Three vertical copper bars feed four drawers at 400 V. They need an insulating duct that holds them, covers them and lets the drawers' contacts in.

Using x from the cubicle's left, y from its face and z from the floor: the bars are angles with a 5 mm blade at x 110, 170 and 230, from y 360 to 410.8, and a 31.75 mm foot to the left at the rear. They are lowered in from above. The duct stands on a deck at z 1,170, may reach z 2,020, and is screwed to a steel wall at y 415, at x 66 and 252, z 1,250 and 1,955. A shutter moves in front, up to y 345.5.

Contacts, 14 wide and 16 high, enter to y 377 at z 1,271.5, 1,469, 1,666.5 and 1,841.5.

A fault peaks at 105 kA. Yearly: 200, plus 200 lengths of 1,958 mm with the same section for a taller bay.

In a fault the middle bar is pushed sideways with 0.173 x 105² / 60 = 32 N/mm. A few supports would leave free spans, so the duct holds each bar along its whole covered length, with 0.2 mm of play. Its strength must still be proved by test.

The constant section suits pultruded glass-fibre plastic: it insulates, and its fibres run lengthwise. Both bays together use (0.83 + 1.96) x 200 = 558 m a year, which shares the cost of the die. This piece is sawn to 830 mm, then slotted and drilled.

Each channel is closed round its bar and widens to 16 mm in front, where the contacts need room. Walls are 4 mm. The front lies at y 346, so the copper is 14 mm behind it and the shutter passes with 0.5 mm to spare.

Twelve slots of 15.6 x 20 mm leave about 1 mm beside each contact and 2 mm above and below. Four 7 mm holes take the screws.

The part in CadQuery (millimetres):

```python
"""Short bus duct. Holds each vertical bar along its whole covered length; in an empty bay the shutter covers its contact slots."""

from itertools import accumulate
import cadquery as cq

PANEL_T = 1.52
SHEET_HOLE = 7
SILL_H = 40
FLOOR_TOP = SILL_H + PANEL_T
MID_DECK = 1170
BAY_BACK = 415
GAP = 2.5
STACK_TOP = 1928
MEDIUM = 172.5
LARGE = 195
SHORT_STACK = (MEDIUM, MEDIUM, LARGE, LARGE)
FRONT_DROP = 4
PLUG_Z = 84
CONTACT_H = 20
LEAF_H = 16
LEAF_Z = (LEAF_H - CONTACT_H) / 2
BAR_T = 5
DROP_PITCH = 60
DROP_X = 170
DROP_FOOT = 31.75
DROP_Y = 360
DROP_XS = [DROP_X + k * DROP_PITCH for k in (-1, 0, 1)]
DUCT_FACE, DUCT_WALL, DUCT_ROOM, DUCT_EDGES, DUCT_TOP = 346, 4, 16, (56, 262), 2000
DUCT_SLOT = (15.6, LEAF_H + 4)
COMB_Z = 1955
DUCT_SCREW_XS = (DUCT_EDGES[0] + 10, DUCT_EDGES[1] - 10)


def shelves(stack):
    """The height of each shelf's upper face, from the top down."""
    return [STACK_TOP + GAP + FRONT_DROP - drop for drop in accumulate(size + GAP for size in stack)]


def spread(first, last, count):
    return [first + k * (last - first) / (count - 1) for k in range(count)]


def stack_floor(stack):
    return MID_DECK if stack == SHORT_STACK else FLOOR_TOP


def stack_fixings(stack):
    """Heights of a bay's fixings on the steel wall, from the bottom up."""
    return spread(1250, 1850, 2) if stack == SHORT_STACK else spread(200, 1850, 3)


def duct_fixings(stack):
    """Heights of the duct's screws. The top ones also hold a comb behind the steel wall, which keeps the bars' supply links apart."""
    return [*stack_fixings(stack)[:-1], COMB_Z]


def duct_section():
    """The pultruded section: a back with three channels, each closed round its bar."""
    play, rear = 0.2, BAY_BACK - DUCT_WALL
    half, foot, room_end = BAR_T / 2 + play, rear - BAR_T - 2 * play, DROP_Y + 25
    toe, room, wall = BAR_T / 2 - DROP_FOOT - play, DUCT_ROOM / 2, DUCT_WALL
    outer = [(toe - wall, rear), (toe - wall, foot - wall), (-half - wall, foot - wall), (-half - wall, room_end + wall), (-room - wall, room_end + wall),
             (-room - wall, DUCT_FACE), (room + wall, DUCT_FACE), (room + wall, room_end + wall), (half + wall, room_end + wall), (half + wall, rear)]
    inner = [(-room, DUCT_FACE + wall), (room, DUCT_FACE + wall), (room, room_end), (half, room_end), (half, rear),
             (toe, rear), (toe, foot), (-half, foot), (-half, room_end), (-room, room_end)]
    left, right = DUCT_EDGES
    edge = [(left, BAY_BACK), (left, rear), *((pole + x, y) for pole in DROP_XS for x, y in outer), (right, rear), (right, BAY_BACK)]
    return edge, [[(pole + x, y) for x, y in inner] for pole in DROP_XS]


stack = SHORT_STACK

edge, channels = duct_section()
floor = stack_floor(stack)

duct = cq.Workplane("XY", origin=(0, 0, floor)).polyline(edge).close()
for channel in channels:
    duct = duct.polyline(channel).close()
duct = duct.extrude(DUCT_TOP - floor)

slots = (
    cq.Workplane("XZ", origin=(0, DUCT_FACE, 0))
    .pushPoints([(x, z + PLUG_Z + LEAF_Z) for x in DROP_XS for z in shelves(stack)])
    .rect(*DUCT_SLOT)
    .extrude(-DUCT_WALL)
    .edges("|Y")
    .fillet(2.5)
)
screw_holes = (
    cq.Workplane("XZ", origin=(0, BAY_BACK - DUCT_WALL, 0))
    .pushPoints([(x, z) for x in DUCT_SCREW_XS for z in duct_fixings(stack)])
    .circle(SHEET_HOLE / 2)
    .extrude(-DUCT_WALL)
)

result = duct.cut(slots).cut(screw_holes)
```
